Please design the front half of a quadcopter's body cover. Datum: rotor centre at the craft's underside, X forward, mm. It meets the rear cover at X 24.4, which is there 36.4 half wide at Z 38, 34.6 at Z 48.8, 26.5 at Z 58.4 and 18 at Z 58.8. Two 2 mm pins stand 5 out of that cover at Y ±8, Z 55, and yours slides onto them from the front. The frame's floor, top at Z 1.4, lies inside your rim: 36.1 half wide at X 65, 28.5 at X 103, 15.4 at X 128, ending at 134.5. The heads of two M2 screws bear on your cover at (122.5, ±22), Z 4.8, on seats that face 60 degrees off forward; the frame's bosses for them begin 2.6 behind those seats. Arm sockets rise to Z 26.3 and reach X 52. A 26 mm square GPS at X 68 tops out at Z 46.3. The camera's 14 mm lens lies on Z 20 and reaches X 154. Cooling air should enter at the joint. 50 a year.

The lens and the GPS set the profile. The roof falls from Z 58.9 at the joint, over the GPS, to 28.6 at X 150, so the lens stands 4 mm out of the tip. Its hole is 14.6 mm, 0.3 mm clear all round.

It is a PLA shell printed on its joint face, tip up, 126 mm tall. The wall is 1 mm, two beads, and thickens toward 1.7 mm at the tip. Supports from the bed carry only the edges of the arm cut-outs and the screw pads.

At the joint I draw the shoulders in from the rear cover's, and the gap on each side faces forward as an air scoop. The pin holes are 2.4 mm and 5.6 mm deep, so the nose slides on by hand. It is open below, and cut away over the front arms as far as X 52. Behind each screw the wall is 2.6 mm thick.

The part in build123d (millimetres):

```python
"""Canopy nose."""

import math
from build123d import *

FLIP = Rot(180, 0, 0)
UP = (Align.CENTER, Align.CENTER, Align.MIN)
M2_CLEAR = 2.4
GAP = 0.3  # between printed pieces that slide
LEAD_IN = 0.4
SKIN = 1
FLOOR = 1.4  # top of the frame's floor, which lies inside the nose's rim; the rim's lower edge is level with it
POD_HALF, POD_TOP = 40, FLOOR + 57.5
SPLIT_X = 24.4  # the canopy is longer than a hobby printer's bed, and is parted at the roof's crease
NOSE_X = 150
NOTCH_Z, NOTCH_FRONT_X, NOTCH_FRONT_Z = 26.6, 52, 29  # the cut-outs over the arms
NOSE = [
    (SPLIT_X, [(40, -3), (39.4, 14), (37.4, 29), (34, 42), (27.5, 52), (18, 58.8)], POD_TOP, -5),
    (45, [(39.5, -3), (39, 13), (36.5, 27), (32.2, 39), (25.5, 49), (17, 55.6)], 55.9, -5),
    (65, [(37, -3), (37.2, 12), (34.6, 25), (30, 36), (23.5, 45.5), (15.5, 51.6)], 52.2, -5),
    (85, [(33.5, -3), (34.8, 11), (32.2, 23), (27.6, 33), (21.2, 41.6), (13.5, 47.2)], 48.2, -5),
    (103, [(28.5, -3), (31, 10.5), (29, 21.5), (25, 30.8), (18.8, 38.2), (11.3, 42.6)], 43.8, -5),
    (118, [(22, -3), (26.4, 10), (25.3, 20.5), (21.7, 28.7), (16, 35), (9.3, 38.4)], 39.6, -5),
    (130, [(13.5, -1.5), (20.4, 10), (20.8, 20), (18, 27), (13.1, 32.1), (7.5, 34.8)], 35.9, -4),
    (139, [(8, 3.8), (14.6, 11.5), (16, 20), (14, 25.3), (10.4, 29.4), (6, 31.7)], 32.7, 2),
    (145.5, [(5.5, 9.3), (11, 14.3), (12.2, 20), (10.9, 24.4), (8.2, 27.6), (4.8, 29.4)], 30.3, 8),
    (NOSE_X, [(4.2, 12.5), (7.8, 16.2), (8.7, 20), (7.8, 23.8), (6.1, 26.2), (3.8, 27.8)], 28.6, 11.4),
]
TIP_SKIN, CHIN_X = 1.7, 137.7
CHIN = [(116, 24.5), (122, 21.1), (126, 18.2), (130, 14.9), (133, 12.1), (136, 7.5), (CHIN_X, 0)]  # front of the opening below
LENS_Z = 20
LENS_D = 14
DOWEL_D, DOWEL_L, DOWEL_Y, DOWEL_Z, DOWEL_BOSS_D = 2, 10, 8, 55, 5.6
CANOPY_SCREW_Z = 4.8
NOSE_SCREW = (122.5, 22, 60)
SEAT_D, SEAT_T, SPOT_D = 6.4, 2.6, 4.6


def mirrored(points):
    return [(-a, b) for a, b in points]


def both_sides(plan):
    """The points of a plan's left side, which ends on the centre line, and on round the right."""
    return [*plan, *[(x, -y) for x, y in plan[-2::-1]]]


def inward(points, depths):
    """The points of a left side, listed from below, each moved into the shell by its depth."""
    moved = []
    for k, ((y, z), depth) in enumerate(zip(points, depths)):
        along = (Vector(points[min(k + 1, len(points) - 1)]) - Vector(points[max(k - 1, 0)])).normalized()
        moved.append((y - depth * along.Y, z + depth * along.X))
    return moved


def curve(points):
    """A spline with evenly spaced knots, so that the sections of a loft match point for point."""
    return Edge.make_spline([Vector(p) for p in points], parameters=list(range(len(points))))


def even(rows, count):
    """Rows at even steps, on curves that pass through the given ones without overshooting: a loft through uneven sections bulges."""
    flat = [(row[0], *(v for point in row[1] for v in point), *row[2:]) for row in rows]
    steps = [max(abs(v - u) for u, v in zip(a, b)) for a, b in zip(flat, flat[1:])]
    rates = [[(v - u) / h for u, v in zip(a, b)] for a, b, h in zip(flat, flat[1:], steps)]
    slopes = [rates[0], *([2 * p * q / (p + q) if p * q > 0 else 0 for p, q in zip(a, b)] for a, b in zip(rates, rates[1:])), rates[-1]]
    out, end = [], 1 + 2 * len(rows[0][1])
    for i in range(count):
        s, k = i * sum(steps) / (count - 1), 0
        while k < len(steps) - 1 and s > steps[k]:
            s, k = s - steps[k], k + 1
        t, h = s / steps[k], steps[k]
        r = [(1 + 2 * t) * (1 - t) ** 2 * a + t * (1 - t) ** 2 * h * p + t * t * (3 - 2 * t) * b + t * t * (t - 1) * h * q
             for a, b, p, q in zip(flat[k], flat[k + 1], slopes[k], slopes[k + 1])]
        out.append((r[0], list(zip(r[1:end:2], r[2:end:2])), *r[end:]))
    return out


def nose_section(x, side, crown, keel):
    with BuildSketch(Plane.YZ.offset(x)) as section:
        with BuildLine():
            add([curve(side), curve(mirrored(side))])
            add([curve([side[k], (0, z), mirrored(side)[k]]) for k, z in ((0, keel), (-1, crown))])
        make_face()
    return section.sketch


def hollowed(rows):
    """The rows of the nose's inside, one skin under its slanting surface and thicker toward the tip, and open at both ends."""
    inside, outline = [], lambda row: [(0, row[3]), *row[1], (0, row[2])]
    for k, row in enumerate(rows):
        behind, ahead = rows[max(k - 1, 0)], rows[min(k + 1, len(rows) - 1)]
        wall = SKIN + (TIP_SKIN - SKIN) * max(row[0] - CHIN_X, 0) / (NOSE_X - CHIN_X)
        depths = [wall * min(math.hypot(1, math.dist(p, q) / (ahead[0] - behind[0])), 1.5) for p, q in zip(outline(behind), outline(ahead))]
        inside.append((row[0], inward(outline(row), depths)[1:-1], row[2] - depths[-1], row[3] + depths[0]))
    return inside


def screw_seats(x, half, heading):
    """The planes on which the heads of a pair of canopy screws bear, left and right."""
    return [Plane((x, s * half, CANOPY_SCREW_Z), x_dir=(0, 0, 1), z_dir=Vector(1, 0).rotate(Axis.Z, s * heading)) for s in (1, -1)]


def led_in(d):
    """The first sizes of a hole of that diameter with a lead-in chamfer."""
    return d / 2, d / 2 + LEAD_IN


def dowel_bosses(way):
    """Under the roof, on one side of the canopy's joint"""
    length, top = DOWEL_L / 2 + 2, POD_TOP - SKIN / 2
    with BuildPart() as bosses:
        with BuildSketch(Plane.YZ.offset(SPLIT_X)):
            with Locations((DOWEL_Y, DOWEL_Z), (-DOWEL_Y, DOWEL_Z)):
                Circle(DOWEL_BOSS_D / 2)
                Rectangle(DOWEL_BOSS_D, top - DOWEL_Z, align=(Align.CENTER, Align.MIN))
        extrude(amount=way * length)
        split(bisect_by=Plane((SPLIT_X, 0, top), z_dir=(0.15, 0, 1)), keep=Keep.BOTTOM)  # follows the nose's slope
    return bosses.part


DOWELS = [Plane.YZ.offset(SPLIT_X) * Pos(y, DOWEL_Z) for y in (DOWEL_Y, -DOWEL_Y)]

rows = even(NOSE, 18)
with BuildPart() as room:
    loft([nose_section(*row) for row in hollowed(rows)])
    with BuildSketch():  # blunts the rim where it runs out under the chin
        with BuildLine():
            rim = Spline(both_sides(CHIN))
            Line(rim @ 0, rim @ 1)
        make_face()
    extrude(amount=2 * FLOOR + SKIN, dir=(0, 0, 1))
    with BuildSketch(*[seat.offset(-SEAT_T) for seat in screw_seats(*NOSE_SCREW)]):  # leaves a pad behind each screw
        Circle(SEAT_D / 2)
        Rectangle(CANOPY_SCREW_Z, SEAT_D, align=(Align.MAX, Align.CENTER))
    extrude(amount=2 * SEAT_T, mode=Mode.SUBTRACT)
with BuildPart() as nose:
    loft([nose_section(*row) for row in rows])
    add(room.part, mode=Mode.SUBTRACT)
    with BuildSketch(Plane.XZ):  # open below, and cut away over the front arms
        Polygon((0, -10), (NOSE_X, -10), (NOSE_X, FLOOR), (NOTCH_FRONT_X, FLOOR), (NOTCH_FRONT_X, NOTCH_FRONT_Z / 2), (NOTCH_FRONT_X - 2, NOTCH_FRONT_Z),
                (SPLIT_X + 2, NOTCH_Z), (0, NOTCH_Z), align=None)
    extrude(amount=2 * POD_HALF, both=True, mode=Mode.SUBTRACT)
    with Locations(Plane.YZ.offset(NOSE_X) * Pos(0, LENS_Z)):
        Hole(LENS_D / 2 + GAP, 6)
    add(dowel_bosses(1))
    with Locations(*[place * FLIP for place in DOWELS]):
        CounterSinkHole(*led_in(DOWEL_D + GAP + 0.1), DOWEL_L / 2 + 0.6)
    with Locations(*screw_seats(*NOSE_SCREW)):
        Cylinder(SPOT_D / 2, SEAT_T, align=UP, mode=Mode.SUBTRACT)
        Hole(M2_CLEAR / 2, SEAT_T)

result = nose.part
```
